On a robot's elbow, the motor cables leave a junction box and must pass beside a row of servomotors without touching them. Please design the support for that stretch.

The box's rear wall is flat and vertical, with two M6 threads side by side, 16 mm apart. Measure from the middle between them. The harness, about 28 mm thick, should lie with its underside 43 above that point, and be tied 157 behind the wall. On one side a motor's flank stands 31 away.

The harness weighs about 1 kg here, and the arm can jolt it with 5 g. Expect weld spatter and dust. 3,000 a year.

One bent strip is enough: a short leg on the wall and a long one under the harness. It is laser-cut from 4 mm mild steel, bent once through 90° and powder-coated.

The strip is 32 wide, so it carries the whole harness and stays 15 mm away from the motor. The wall leg has two 6.6 mm holes, 9 from its lower end. The long leg has 176 mm of flat and ends 27 mm past the tie, so the harness doesn't hang over an edge there.

A jolt of 5 g makes 50 N at the tie, or 50 × 157 = 7.9 N m at the bend. On 32 x 4 mm that is about 92 MPa. The same moment runs down the wall leg to the screws, where the two holes leave 18.8 mm of width: there it is up to 157 MPa, still under the steel's 235. In 2 mm sheet it would be four times as much and the strip would stay bent.

CAD program (OpenSCAD, mm):

```openscad
/* Cable rail, drawn with the wall's face as z = 0: x points up the wall from the strip's lower end, and z away from it.
   The middle between the two threads is at x = 9, y = 0.
*/

$fn = 96;
eps = 0.01;

// Sheet bent across its width, inner radius one thickness: flat legs, the angle between them, holes.
// Carries the harness past the wrist motors.
thick = 4;
wide = 32;
legs = [44, 176];
angle = 90;
along = 9;
across = 8;
d = 6.6;  // M6 clearance

function polar(radius, angle, centre = [0, 0]) = centre + radius * [cos(angle), sin(angle)];

function arc(radius, from, to, centre) =
    let (steps = ceil($fn * abs(to - from) / 360))
    [for (i = [0:steps]) polar(radius, from + (to - from) * i / steps, centre)];

// The strip seen from its edge: x along the first leg, y away from the wall.
module profile() {
    centre = [legs[0], 2 * thick];
    end = centre + [2 * thick, legs[1]];
    polygon(concat(
        [[0, 0]],
        arc(2 * thick, -angle, 0, centre),
        [end, end - [thick, 0]],
        arc(thick, 0, -angle, centre),
        [[0, thick]]
    ));
}

difference() {
    rotate([90, 0, 0])
        linear_extrude(wide, center = true)
            profile();
    for (y = [-across, across])
        translate([along, y, -eps])
            cylinder(d = d, h = thick + 2 * eps);
}
```
